- Pivot for one end of a folding lid stay on a cedar box.
- The stay's arm is steel, 1.2 mm thick and 7 mm wide, with a 4.6 mm hole. It must turn freely, close to the wood but without rubbing on it, and come off for repair.
- The wall is 11 mm thick, and nothing may show inside. The pivot's centre is 9 mm from the wall's edge.
- Worst load: 160 N from the arm, parallel to the wall's face, when someone pushes the open lid.
- Motion: one opening a day for ten years.
- Room air, 40 to 70% humidity.
- 6,000 a year, four per box.

Cedar is soft, so the load has to be spread. A shank 5.9 mm across and 7 mm long, glued into a 6 mm hole, bears on the wood with 160 / (5.9 x 7) = 3.9 MPa on average, and more at the mouth, because the arm pulls outside the wall. It also leaves the wall's inner face whole. The pull on a real joint is still to be tested.

Outside, a flange 8 mm across and 0.8 mm thick rests on the wall and keeps the arm off it. The arm turns on a neck 4.4 mm across and 1.35 mm long. That is 0.15 mm more than the arm's thickness, so the M3 screw can be tightened on the neck without clamping the arm.

The bore for the screw, drawn at the M3 thread's full 3 mm, runs right through. Round it, the neck keeps 8.1 mm², so the shear is 160 / 8.1 = 20 MPa, which is low for brass. Free-cutting C360 bar turns quickly, runs well against steel and doesn't rust.

The part in CadQuery (millimetres):

```python
"""Stay bush."""

import cadquery as cq

STAY_SCREW = (3, 6)
ARM_T = 1.2
EYE_L = ARM_T + 0.15
BUSH_D, FLANGE_D, FLANGE = 4.4, 8, 0.8      # the screw seats on the bush's neck, and the arm turns on it
SOCKET_D, SHANK_L = 6, 7                    # the bush's shank, knurled but drawn plain, is glued into the wood and takes the stay's pull
SHANK_D = SOCKET_D - 0.1


def make_stepped(*steps, bore=0):
    """A round piece of (diameter, length) steps, upward from z = 0."""
    piece = cq.Workplane("XY")
    z = 0
    for d, length in steps:
        piece = piece.copyWorkplane(cq.Workplane("XY", origin=(0, 0, z))).circle(d / 2).extrude(length)
        z += length
    if bore:
        piece = piece.faces("<Z").workplane().hole(bore)
    return piece


result = make_stepped((BUSH_D, EYE_L), (FLANGE_D, FLANGE), (SHANK_D, SHANK_L), bore=STAY_SCREW[0])
```
